The upper arm of a small robot is an open tray, with wires and the back of the elbow drive inside. This part closes it and forms the side that people touch. Datum: the tray's rim plane z = 0, with x = 0 at the shoulder axis and x = 180 at the elbow axis.
- The tray's outline is 58 round at the shoulder, 45 round at the elbow, and tapers between them from 56.5 to 44.4 wide. The cover continues it without a step.
- M2 threads in the rim, 6 deep: (36, ±22.5), (94, ±20.5), (150, ±18.5).
- The elbow drive's board, 40 across, stands up to z = 4, and its connectors to z = 6. Wires run along the middle at z = 5.
- It carries no load but knocks and a hand's grip, and comes off for service.
- 300 a year, in a company colour.

At 300 a year a mould for a cover 231.5 mm long doesn't pay, so it is printed in PA12 and painted.

The height comes from the elbow drive. Its connectors reach 6 above the rim. I put the inside of the roof at 8, which leaves 2 for the wires to bend, and with a 2 mm wall the cover is 10 high. The top edge is rounded by 7 for the hands, and the inside by 5, so the wall stays even round the bend.

Six bosses, 7 across, stand on the tray's rim over its threads and run into the side wall. Each has 4 mm of plastic under the screw head, so an M2 x 8 screw reaches 4 into the metal. The counterbores are 4.2 wide, and the heads lie well below the surface.

CAD program (CadQuery, mm):

```python
"""Upper arm cover. The tray's rim, the brief's z = 0, lies at z = 96 here; x and y are the brief's."""

import cadquery as cq

UPPER_ARM = 180  # J2 to J3
CLEAR = {2: 2.4, 2.5: 2.9, 3: 3.4, 4: 4.5, 6: 6.6}
COUNTERBORE = {2: 4.2, 2.5: 5, 3: 6}
SHOULDER_D = 58
ELBOW_D = 45
CAP_WALL, CAP_M, CAP_BOSS = 2, 2, 6.4
CAP_SCREW_GRIP = 4  # the cover's share of a short one
ARM_BACK, ARM_TOP = 96, 106
ARM_ROOT, ARM_TIP = 56.5, 44.4
ARM_BLEND, ARM_CROWN = 12, 7
ARM_SCREWS = [(x, side * y) for x, y in ((36, 22.5), (94, 20.5), (150, 18.5)) for side in (-1, 1)]

HEIGHT = ARM_TOP - ARM_BACK


def arm_half_width(x):
    return (ARM_ROOT + (ARM_TIP - ARM_ROOT) * x / UPPER_ARM) / 2


# The tapered beam, blended into the elbow; the shoulder meets it in a sharp corner
rim = cq.Workplane("XY", origin=(0, 0, ARM_BACK))
elbow = rim.center(UPPER_ARM, 0).circle(ELBOW_D / 2).extrude(HEIGHT)
shoulder = rim.circle(SHOULDER_D / 2).extrude(HEIGHT)
block = (
    cq.Workplane("XY", origin=(0, 0, ARM_BACK))
    .polyline([(x, side * arm_half_width(x)) for x, side in ((0, -1), (UPPER_ARM, -1), (UPPER_ARM, 1), (0, 1))])
    .close()
    .extrude(HEIGHT)
    .union(elbow)
    .edges("|Z")
    .filter(lambda e: UPPER_ARM / 2 < e.Center().x < UPPER_ARM)
    .fillet(ARM_BLEND)
    .union(shoulder)
)

# The hollow lies one wall inside the skin, and leaves the screw bosses standing
bosses = (
    cq.Workplane("XY", origin=(0, 0, ARM_BACK - CAP_WALL))
    .pushPoints(ARM_SCREWS)
    .circle((CAP_BOSS + 0.6) / 2)
    .extrude(HEIGHT + CAP_WALL)
)
hollow = (
    block.faces(">Z")
    .wires()
    .toPending()
    .offset2D(-CAP_WALL)
    .extrude(-HEIGHT, combine=False)
    .translate((0, 0, -CAP_WALL))
    .faces(">Z")
    .edges()
    .fillet(ARM_CROWN - CAP_WALL)
    .cut(bosses)
)

cover = (
    block.faces(">Z")
    .edges()
    .fillet(ARM_CROWN)
    .cut(hollow)
    .faces(">Z")
    .workplane(origin=(0, 0, ARM_TOP))
    .pushPoints(ARM_SCREWS)
    .cboreHole(CLEAR[CAP_M], COUNTERBORE[CAP_M], HEIGHT - CAP_SCREW_GRIP)
)

result = cover
```
